In a robot's wrist joint, 18,000 a year, this hub ties magnet rotor, brake and encoder ring to a hollow motor shaft that turns at 3,030 rpm, and it passes 0.4 N m. From the rear bearing's face, whose inner ring is 17.9 mm across, the shaft's 14.045 mm seat reaches 14.5 mm; a 14 x 3 seal follows it in the same bore, the rotor (bore 26, length 12) starts at 4.5, and the encoder ring (bore 17, 2 thick) at 26.9. Between them, from 18.2, lies a brake stack 4.6 mm high: a star that turns freely on 20 mm between two plates that must turn with the hub, whose bores are 20.1 mm round and 18.5 across two flats, under a disc spring to be held at a height of 0.55 mm.

All seats must run true to one bore at 3,030 rpm, so the hub is turned from bar in 42CrMo4 and the bore ground to 14 mm. On the 14.045 mm shaft that gives 0.045 mm of interference, which carries 0.4 N m without a key.

The diameters step down from the rotor toward the encoder, so everything goes on from one end. The nose is 17.9 mm across and touches only the bearing's inner ring. A 29 mm flange, 1.2 thick, stops the rotor at 4.5 mm. A 24 mm shoulder carries the brake stack.

The star runs on 19.92 mm. Two milled flats, 18.36 mm apart, key the plates with a little play, so they can still follow the spring as the linings wear. A groove of 19 mm diameter and 1.3 mm width takes a circlip whose near face lies at 23.35 mm: 18.2 + 4.6 + 0.55. That sets the spring's height with no adjustment.

The bore runs through at one size, so the seal sits beyond the shaft's end without a second seat.

CAD program (build123d, mm):

```python
"""Small rotor hub. The rear bearing's face lies at z = -13.5, and z points toward the encoder ring."""

import functools
import math
from build123d import *

SHOULDER_OFFSET = 137.8
WRIST_2 = 99.7
RATIO = 101
EFFICIENCY = 0.75
HEAD = {2: 3.8, 2.5: 4.5, 3: 5.5, 4: 7, 5: 8.5, 6: 10, 8: 13}
EDGE = 0.4
SLIP = 0.04
FLANK = 30


def tan(degrees):
    return math.tan(math.radians(degrees))


class Coupling:
    """Toothed coupling under a black band: large, medium, small. Lengths along the axis count from its middle."""

    def __init__(c, k):
        c.name = ("Large", "Medium", "Small")[k]
        c.skin = (57, 47, 38)[k]  # radius over the band
        c.half = (6.5, 5, 4)[k]  # half the band's width
        c.clamp = (55.7, 45.8, 37)[k]  # outer radius of the clamp
        c.clamp_half = c.half - (0.7, 0.5, 0.4)[k]
        c.rim_half = (5, 3.5, 3)[k]  # half its rim between the bevels, which stay clear of the screws' recesses
        c.grip = (0.8, 0.7, 0.55)[k]  # the band is drawn so far into the clamp: it is stretched by 1.5 %
        c.ridge = (47.4, 38.5, 30.9)[k]  # radii of the flanges' ridge, neck and waist
        c.neck = (44.8, 36.3, 29.3)[k]
        c.waist = (46.4, 37.5, 30.1)[k]
        c.ridge_from, c.ridge_to = ((2.9, 3.3), (2.2, 2.5), (1.7, 2))[k]
        c.flank_end = c.ridge_to + (c.ridge - c.neck) * tan(FLANK)
        c.bore = (42.4, 33.5, 27)[k]  # radius in the toothed flange, which takes the pilot
        c.throat = (39, 30.5, 24.3)[k]  # radius in the flange with the cavities
        c.pilot = (1.2, 1, 0.8)[k]  # the cavities run out through it
        c.face = 0.1  # the faces stay apart, so that the flanks carry
        c.apex = (2.1, 1.6, 1.3)[k]  # floor of a cavity
        c.tip = (1.6, 1.2, 0.9)[k]  # tip of a tooth
        c.odd = (3, 2.5, 2)[k]  # one tooth is so much wider, and shows how the coupling is clocked
        c.peg, c.peg_at, c.peg_top = (((2, 6), 44.4, 3.3), ((2, 6), 35.2, 2.8), ((1.5, 4), 28.5, 2))[k]  # set wrong, it holds the flanges further apart than the clamp opens
        c.m, c.screw_long = ((4, 16), (3, 12), (2.5, 10))[k]  # tangential screws, tightened to 3, 1.25 and 0.7 N m
        c.screw_at, c.screw_seat = ((51.1, 7), (42, 5.5), (33.9, 4.5))[k]
        c.sink, c.split = ((9, 2.5), (6.5, 2), (5.3, 1.5))[k]  # recess for a screw's head; gap between the clamp's halves
        c.sink_at = c.screw_at + (c.sink - HEAD[c.m]) / 2 - 0.2  # so that it opens to the outside


LARGE_COUPLING = Coupling(0)
SMALL_COUPLING = Coupling(2)
RING_THICK = 0.8
STAR_THICK = 1
LINING_THICK = 0.8
SLEEVE_LONG = 18
SLEEVE_SINK = 0.5
PLATE_THICK = 2.5
STANDOFF = 10
TRACK_THICK = 2
TRACK_GAP = 0.6
READER = (11.5, 16, 3)
ROTOR_OVER = 2
HUB_FLANGE = 1.2


class JointSize:
    """Joint module, large or small. z is its axis and points to the cap, x is the axis of its side port."""

    def __init__(j, k):
        j.name, j.c = (("Large", LARGE_COUPLING), ("Small", SMALL_COUPLING))[k]
        j.end = (-62, -46.5)[k]  # the band's side at the output
        j.face = j.end + RING_THICK  # the housing's
        j.mid = j.end - j.c.half
        j.port = (SHOULDER_OFFSET, WRIST_2)[k] + j.mid  # middle of the coupling at the side port
        j.radius = (58, 39)[k]  # at the cap
        j.blend = (8, 8)[k]
        j.rim, j.slant = ((35, 21), (24.5, 20))[k]  # the rim's height on the axis, and its slope
        j.top, j.tilt = ((63, 8), (54, 2))[k]  # the same of the cap's top
        j.cap_inset, j.cap_round, j.lip = ((5, 15, 4), (3.5, 13, 3))[k]
        j.cap_circle = (51, 32.7)[k]
        j.pad = (None, (16, 31))[k]  # width and top of the raised pad on the cap's tall side
        j.cap_screws = (((48, 16, 44), (-48, 16, 44), (143, 35, 15), (-143, 35, 15)), ((45, 16, 31), (-45, 16, 31), (180, 40, 7)))[k]  # angle, length, top of the boss
        j.room = (54, 35.2)[k]  # radius under the cap
        j.channel = ((46, 20, -7), (28.5, 12, -5))[k]  # cable way into the port: floor, half width, bottom
        # Hat-type strain wave gear on a crossed roller bearing
        j.size, j.gear_average, j.gear_peak, j.gear_shock = ((25, 140, 204, 369), (14, 14, 36, 70))[k]  # N m; the last in an emergency stop
        j.gear = (55, 35)[k]  # outside and screw circles as the SHG-25 (110, 102, 77) and the SHG-14 (70, 64, 44)
        j.seat, j.ring_face, j.out_face = ((-23, -50, -56), (-18.5, -38.5, -42.5))[k]
        j.race, j.roller = ((42.5, 3.5), (26.5, 2.5))[k]
        j.flex, j.flex_flange = ((31.5, 3), (17.7, 2.5))[k]
        j.pilot, j.pilot_long = ((33, 4), (19, 3))[k]
        j.m, j.gear_count, j.out_count = ((4, 12, 16), (3, 8, 8))[k]
        j.gear_circle, j.gear_screw = ((51, 35), (32, 25))[k]
        j.out_circle, j.out_screw, j.out_seat = ((38.5, 12, -60.3), (22, 8, -45))[k]
        j.out_floor = j.out_seat - j.m - 0.2
        # Motor shaft in two ball bearings
        j.bearing, j.journal, j.bearing_seat, j.bearing_wide, j.inner_ring = (("6805", 12.5, 18.5, 7, 14.4), ("6802", 7.5, 12, 5, 8.95))[k]
        j.front = (-57, -42.5)[k]
        j.preload_spring, j.preload = (((36.6, 20.4, 0.5, 1.3), 0.95), ((23.7, 14.3, 0.4, 0.9), 0.65))[k]  # behind the front bearing: outside, bore, thickness, free height; fitted height
        j.cam_seat, j.cam_flat, j.collar, j.collar_from = ((13.5, 12.7, 15, -39), (8.2, 7.6, 10, -30))[k]
        j.seal, j.seal_wide, j.hub = ((20, 5, 24), (13, 4, 16))[k]
        j.shaft_bore, j.hub_seat, j.press = ((9.5, 11.5, 0.05), (5.75, 7, 0.045))[k]  # the hub is pressed on, ground bore on ground seat
        j.tube, j.tube_bore, j.tube_stock = ((8.5, 7, 9), (5, 3.5, 5.25))[k]  # the journal for seal and bearing; the tube as drawn
        j.tube_bearing, j.tube_bearing_seat, j.tube_flange = (("F6703", 11.5, 12.25), ("F6700", 7.5, 8.25))[k]
        j.tube_seat = j.tube - 0.25
        # Frameless motor
        j.stator, j.stack, j.winding, j.air_gap, j.rotor_bore, j.stator_rim = ((42.5, 16, 5.5, 31.5, 25.5, 2.2), (25, 8, 4, 17.5, 13, 1.6))[k]
        j.stack_from, j.web = ((-9.5, -17), (-7, -12))[k]  # the stator's shoulder; the floor under its windings
        j.slots, j.poles = 18, 20
        j.shaft_end = j.stack_from + j.stack
        j.torque, j.amps, j.peak = ((1.7, 15, 150), (0.25, 3.4, 28))[k]  # the motor's N m all day and its current (36 V and 23 V at full speed); the controller's limit at the joint
        j.rated = min(math.floor(j.torque * RATIO * EFFICIENCY), j.gear_average)
        j.peak_amps = math.ceil(j.amps * j.peak / (j.torque * RATIO * EFFICIENCY) - 0.1)
        # Brake, encoders and board
        j.star = j.stack_from + j.stack + j.winding + 1.5
        j.shelf = j.star - 5
        j.star_seat, j.star_shoulder, j.star_root, j.star_tip = ((15, 23, 20, 45.5), (10, 12, 14, 27))[k]
        j.star_arm, j.star_round = ((8.5, 10), (5, 5))[k]  # stopped from full speed, with the clutch slipping, an arm takes 430 N at 850 MPa, or 180 N at 450 MPa
        j.pressure_plate, j.pressure_thick, j.hub_flat = ((24, 1.5, 14), (16.5, 1, 9.2))[k]  # two flats on the hub key both plates
        j.clip_groove, j.clip_thick, j.clip_wide = ((14.3, 1.5, 3.5), (9.5, 1.2, 2.6))[k]  # DIN 471
        # 153 N and 39 N, on the level part of the springs' curves, so that wear asks for no setting: the joints slip at 220 and 39 N m, and at 165 and 29 with a friction of 0.3
        j.friction_spring, j.fitted = (((46.5, 30.5, 0.6, 1.5), 0.85), ((31.7, 20.4, 0.35, 0.9), 0.55))[k]
        j.clutch = LINING_THICK + j.pressure_thick
        j.brake_circle, j.solenoid_circle, j.sleeve_circle = ((47, 46.5, 50), (29, 28.5, 31.2))[k]
        j.track, j.track_seat = ((24.5, 13.5), (14.5, 8.5))[k]
        j.plate = j.shelf - SLEEVE_SINK + SLEEVE_LONG
        j.motor_track = j.plate - READER[2] - TRACK_GAP - TRACK_THICK
        j.out_track = j.plate + PLATE_THICK + READER[2] + TRACK_GAP
        j.plate_disc, j.plate_edge, j.plate_lobe, j.guard_wide = ((41, 53.8, 4.2, 16), (27.5, 35, 4.3, 8))[k]
        j.board = j.plate + PLATE_THICK + STANDOFF
        j.board_radius = (45, 28.5)[k]
        j.standoff_circle, j.standoff_at = ((36, (30, 150, 270)), (23, (60, 180, 300)))[k]
        j.motor_at, j.motor_reader_at, j.out_reader_at = ((180, 232, 335), (145, 215, 270))[k]
        j.set_screw_at = (172, 205)[k]  # toward the low side of the rim
        j.riser, j.mouth = ((51.2, 41.5), (32.5, 26))[k]  # radii where the wires rise and are plugged in
        j.lead = (2, 1.4)[k]  # motor leads of 1.5 and 0.35 mm2

    def outside(j, z):
        return j.c.skin + (j.radius - j.c.skin) * (z - j.end) / (j.rim - j.end)


SMALL = JointSize(1)


def half_section(points):
    """Half section through (radius, z) points, to be revolved about z."""
    return Face(Wire.make_polygon([(r, 0, z) for r, z in points]))


def band_of(inner, outer, low, high):
    return half_section([(inner, low), (outer, low), (outer, high), (inner, high)])


def clip_at(j):
    return j.star + STAR_THICK + j.clutch + j.fitted


def hub_outline(j):
    """From the rear bearing up: nose, the rotor's shoulder and seat, the seats of brake star and encoder ring."""
    foot, seat_from, seat_to = j.seat + j.bearing_wide, j.stack_from - ROTOR_OVER, j.shaft_end + ROTOR_OVER
    nose, rotor, shoulder, star, ring = j.inner_ring, j.rotor_bore - SLIP / 2, j.star_shoulder, j.star_seat - SLIP, j.track_seat - SLIP / 2
    plate, top = j.star - j.clutch, j.motor_track + TRACK_THICK
    return [(nose, foot), (nose, seat_from - HUB_FLANGE), (j.rotor_bore + 1.5, seat_from - HUB_FLANGE), (j.rotor_bore + 1.5, seat_from), (rotor, seat_from), (rotor, seat_to - EDGE),
            (rotor - EDGE, seat_to), (shoulder, seat_to), (shoulder, plate), (star, plate), (star, j.motor_track - EDGE), (star - EDGE, j.motor_track), (ring, j.motor_track),
            (ring, top - 0.3), (ring - 0.3, top)]


@functools.cache
def rotor_hub(j):
    outline = hub_outline(j)
    foot, top = outline[0][1], outline[-1][1]
    with BuildPart() as hub:
        revolve(half_section([(j.hub_seat, foot + 0.3), (j.hub_seat + 0.3, foot), *outline, (j.hub_seat + 0.3, top), (j.hub_seat, top - 0.3)]), Axis.Z)
        revolve(band_of(j.clip_groove, j.star_seat, clip_at(j) - 0.1, clip_at(j) + j.clip_thick), Axis.Z, mode=Mode.SUBTRACT)
        with Locations((0, 0, j.star - j.clutch)):
            with PolarLocations(j.hub_flat - SLIP / 2, 2):  # the flats for the pressure plates
                Box(j.star_seat, 2 * j.star_seat, top - foot, align=(Align.MIN, Align.CENTER, Align.MIN), mode=Mode.SUBTRACT)
    return hub.part


result = rotor_hub(SMALL)
```
